A camera looks out of an underwater housing through an acrylic dome, and a ring must hold the dome's rim on the seal of its flange. The flange's face is the datum: it is 130 mm in diameter and has six M3 threads at a radius of 60.5 mm, the first at 30 degrees. Its seal is a 2 mm cord in a groove 1.55 mm deep. The dome's rim is 112 mm in diameter and 4 mm thick, and the dome above it measures 102 mm. The camera tilts 60 degrees up and down about an axis 7 mm behind the face. At depth the sea holds the dome on, but gas inside may reach 1 bar above the outside before a valve opens, which pushes on 104 mm of diameter. One hundred rings a year serve in sea water.

The ring's real load comes from inside: 0.1 MPa on 104 mm is 850 N, or about 140 N for each screw. A lip 2.9 mm thick overlaps the rim by 4.5 mm all round. The load bends it with 2.5 N per mm of circumference at a lever of 2.5 mm, which is 4.5 MPa.

The recess under the lip is 4.1 mm deep, with 0.05 mm less allowed in turning, and 112.4 mm wide. A recess only as deep as the rim is thick leaves no play: a rim slightly over 4 mm keeps the ring off the flange, and the screws then press on the acrylic and may crack it. Only rims of 3.9 to 4.05 mm may be fitted. The ring then lands on the flange, and the seal keeps at least 0.25 mm of its 0.45 mm squeeze when gas lifts the dome. The bore is 103 mm, so the lip stays 0.5 mm off the dome.

The ring is 7 mm thick in all. Seen from the tilt axis, its front edge lies 75 degrees off the centre line, 15 outside the camera's line of sight at full tilt. The lens stands ahead of that axis and gains a few degrees more, but a wide lens still has the ring's edge in its picture there. It is turned from hollow 6061 bar, drilled 3.4 mm in a jig and anodised against the sea.

The part in build123d (millimetres):

```python
"""Dome ring."""

import math
from build123d import *

COLLAR_D = 130
DOME_R = 51
DOME_RIM_D = 112
DOME_RIM = 4
RIM_PLAY = 0.1  # +0 -0.05: the ring lands on the flange, not on the acrylic, with rims of 3.9 to 4.05
DOME_RING, DOME_SCREW_R, DOME_SCREWS = 7, 60.5, 6
CLEAR = {2.5: 2.9, 3: 3.4, 4: 4.5, 5: 5.5, 6: 6.6}


def polar(r, degrees):
    return r * math.cos(math.radians(degrees)), r * math.sin(math.radians(degrees))


def section(points):
    """Half a turned piece, as radius and z."""
    with BuildSketch(Plane.XZ) as half:
        Polygon(*points, align=None)
    return half.sketch


DOME_SCREW_PLACES = [polar(DOME_SCREW_R, 30 + k * 360 / DOME_SCREWS) for k in range(DOME_SCREWS)]
DOME_RING_BORE = [(DOME_R + 0.5, DOME_RING), (DOME_R + 0.5, DOME_RIM + RIM_PLAY), (DOME_RIM_D / 2 + 0.2, DOME_RIM + RIM_PLAY), (DOME_RIM_D / 2 + 0.2, 0.5), (DOME_RIM_D / 2 + 0.7, 0)]

with BuildPart() as ring:
    revolve(section([(COLLAR_D / 2, 0), (COLLAR_D / 2, DOME_RING - 0.5), (COLLAR_D / 2 - 0.5, DOME_RING), *DOME_RING_BORE]), Axis.Z)
    with Locations(*DOME_SCREW_PLACES):
        Hole(CLEAR[3] / 2)

result = ring.part
```
